Each of two 10 mm wide slots in a positioning stage is closed by one of these, 1,600 a year. It lies on a flat deck over magnets whose outer edges are 17.4 mm apart, and is clamped at both ends by M3 screws 308 mm apart; the deck ends 3 mm beyond each screw. Wear pads on the carriage lift it 3.7 mm over a 126 mm crest, through an 18 mm wide passage, bending it to a 25 mm radius both ways at a slope of 16 degrees. This hump travels with every stroke for the life of the stage. Slack must be adjustable. Draw it with the carriage 15.7 mm from mid-travel toward the drive end.

The strip has to cling to magnets and bend millions of times, which points to hard-rolled 301: it is springy, resists rust and becomes magnetic when rolled.

Bending sets the thickness. At 0.1 mm the stress is 195,000 × 0.1 / (2 × 25) = 390 MPa, against about 550 that I expect it to endure. At 0.15 mm it would be 585 MPa.

A width of 17 mm covers the slot with 3.5 mm to spare on each side, lies over both magnets and leaves 0.5 mm a side in the passage. I buy coil slit to this width with rounded edges, since a sheared edge would start cracks. A punch crops it to length and cuts both ends, which lie still under the clamps.

Each end has an open fork 3.4 mm wide. It runs 1 mm past the screw, so slack can be drawn out before clamping, and the strip slips in without removing the screw. The strip is flat when free; the hump is only its shape in use.

The model, in build123d:

```python
"""Seal strip. Flat when free; drawn flexed over the wear pads, where the carriage stands."""

import math
from build123d import *

CARRIAGE_X = -15.7  # where the carriage stands, from mid-travel
CLEARANCE = {2.5: 2.9, 3: 3.4, 4: 4.5}
BASE_L = 291
STRIP_W = 17
STRIP_T = 0.1  # hard-rolled with rounded edges, it bears about 550 MPa either way for good; the hump bends it to 390
STRIP_TAKE_UP = 1  # length of the fork behind each clamp screw, by which the slack is set
STRIP_LIFT, STRIP_CREST, STRIP_R, STRIP_ANGLE = 3.7, 126, 25, 16  # hump over the wear pads
CLAMP_W = 6
CAP_T = 11.5
END_X = BASE_L / 2 + CAP_T
CLAMP_X = END_X - CLAMP_W / 2


def strip_slope():
    """Run and rise of each arc in the strip's hump, and the length of the straight between two arcs."""
    a = math.radians(STRIP_ANGLE)
    return STRIP_R * math.sin(a), STRIP_R * (1 - math.cos(a)), (STRIP_LIFT - 2 * STRIP_R * (1 - math.cos(a))) / math.sin(a)


STRIP_END_X = END_X - 0.2


def strip_forks(end):
    """Open slots round the clamp screws, in a strip that reaches from -end to end."""
    with BuildSketch() as forks:
        with Locations((-end, 0), (end, 0)):
            SlotCenterToCenter(2 * (STRIP_END_X - CLAMP_X + STRIP_TAKE_UP), CLEARANCE[3])
    return forks.sketch


run, rise, straight = strip_slope()
foot = 2 * run + straight * math.cos(math.radians(STRIP_ANGLE))
corner = STRIP_R * math.tan(math.radians(STRIP_ANGLE / 2))
high, low = STRIP_CREST / 2 + corner, STRIP_CREST / 2 + foot - corner
path = [(-STRIP_END_X, 0), (CARRIAGE_X - low, 0), (CARRIAGE_X - high, STRIP_LIFT), (CARRIAGE_X + high, STRIP_LIFT), (CARRIAGE_X + low, 0), (STRIP_END_X, 0)]
with BuildPart() as strip:
    with BuildLine(Plane.XZ) as middle:
        FilletPolyline(*[(x, z + STRIP_T / 2) for x, z in path], radius=STRIP_R)
    with BuildSketch(Plane.YZ.offset(-STRIP_END_X)):
        Rectangle(STRIP_W, STRIP_T, align=(Align.CENTER, Align.MIN))
    sweep(path=middle.wire())
    extrude(strip_forks(STRIP_END_X), amount=STRIP_T, mode=Mode.SUBTRACT)

result = strip.part
```
